Inside the robot's hand, a short shaft takes the drive from a mitre gear to the last reducer. Measure from the point where the gears' axes meet.

The gear has a 10 mm bore with a 1 mm flat and ends at 26 mm; its teeth mesh at about 10 mm, with a mean radius of 10.4. Two ball bearings, 20 × 42 × 12, sit in the housing's barrel at 62 to 74 and 86 to 98 mm. The reducer's wave generator has a 14 mm bore with a 1 mm flat, from 109 to 137 mm.

The shaft alone must keep the gear in mesh, since nothing supports it beyond the bearings. Peak torque is 3 N·m at up to 2,500 rpm. Gear and bearings are fitted on the bench, and it all goes in from the tool's end. 30 a year.

The gear hangs far out in front of its bearings, so stiffness there decides the shape. Only the last stretch, 9 to 26 mm, is 10 mm thick, as the gear's bore demands. Right behind it the shaft steps up to 18 mm and stays so up to the bearings.

Teeth push with 3 / 0.0104 = 290 N, 16 mm from that step, which makes 4.6 N·m. Even with the flat taken off, the stress stays below 80 MPa, fine for 42CrMo4.

The bearing seats are 20.012 mm, a light press. A 25 mm collar fills the 12 mm between the bearings and holds both inner rings in place. Beyond them the shaft drops to 14 mm for the wave generator.

Diameters fall from the collar to both ends, so everything slides on from its own side. It is turned from bar, and the two driving flats are milled.

CAD program (build123d, mm):

```python
"""Hand shaft."""

from build123d import *

FORE_LENGTH = 1150
LEAD_IN = 0.5
LIGHT_PRESS = 0.012
PINION_BEARING = (20, 42, 12)
MOTOR_SHAFT_D, MOTOR_SHAFT, FLAT = 14, 30, 1
GEAR_CASE_REAR = 235
GEAR_COVER = 15
TURN_SHAFT_D = 10
HAND_END = 135
WEB = (59, 76)
HAND_BEARING_GAP = 12  # between the hand shaft's two bearings
SMALL_HUB = 26


def section(*corners):
    """Half the section of a round piece from corners (diameter, z); a third number chamfers the corner, or rounds it if negative."""
    points = [Vector(c[0] / 2, 0, c[1]) for c in corners]
    outline, rounds = [], []
    for k, (point, corner) in enumerate(zip(points, corners)):
        size = corner[2] if len(corner) > 2 else 0
        if size > 0:
            outline += [point + (other - point).normalized() * size for other in (points[k - 1], points[(k + 1) % len(points)])]
        else:
            outline.append(point)
            rounds += [(point, -size)] * (size < 0)
    face = Face(Wire.make_polygon(outline))
    for point, radius in rounds:
        face = face.fillet_2d(radius, [face.vertices().sort_by_distance(point)[0]])
    return face


def shaft_flat(d, z0, z1, angle=0, depth=FLAT):
    with Locations(Rot(0, 0, angle) * Pos(d / 2 - depth, 0, z0)):
        Box(d, d, z1 - z0, align=(Align.MIN, Align.CENTER, Align.MIN), mode=Mode.SUBTRACT)


PINION_SEAT = WEB[0] + 3
PINION_BACK = PINION_SEAT + PINION_BEARING[2]
TURN_SHAFT_Z = (9, FORE_LENGTH + GEAR_CASE_REAR + GEAR_COVER - MOTOR_SHAFT - 2)
HAND_SEAT, HAND_SHAFT_END = PINION_BACK + HAND_BEARING_GAP, HAND_END + 2
HAND_BACK = HAND_SEAT + PINION_BEARING[2]
HAND_FLATS = [(TURN_SHAFT_D, (TURN_SHAFT_Z[0], SMALL_HUB)), (MOTOR_SHAFT_D, (HAND_SHAFT_END - 28, HAND_SHAFT_END))]

d = PINION_BEARING[0] + LIGHT_PRESS
with BuildPart() as shaft:
    revolve(section((0, TURN_SHAFT_Z[0]), (TURN_SHAFT_D, TURN_SHAFT_Z[0], LEAD_IN), (TURN_SHAFT_D, SMALL_HUB), (18, SMALL_HUB, LEAD_IN), (18, PINION_SEAT - 1), (d, PINION_SEAT - 1, LEAD_IN), (d, PINION_BACK),
                    (d + 5, PINION_BACK), (d + 5, HAND_SEAT), (d, HAND_SEAT), (d, HAND_BACK + 2, LEAD_IN), (MOTOR_SHAFT_D, HAND_BACK + 2), (MOTOR_SHAFT_D, HAND_SHAFT_END, LEAD_IN), (0, HAND_SHAFT_END)), Axis.Z)
    for d, span in HAND_FLATS:
        shaft_flat(d, *span)

result = shaft.part
```
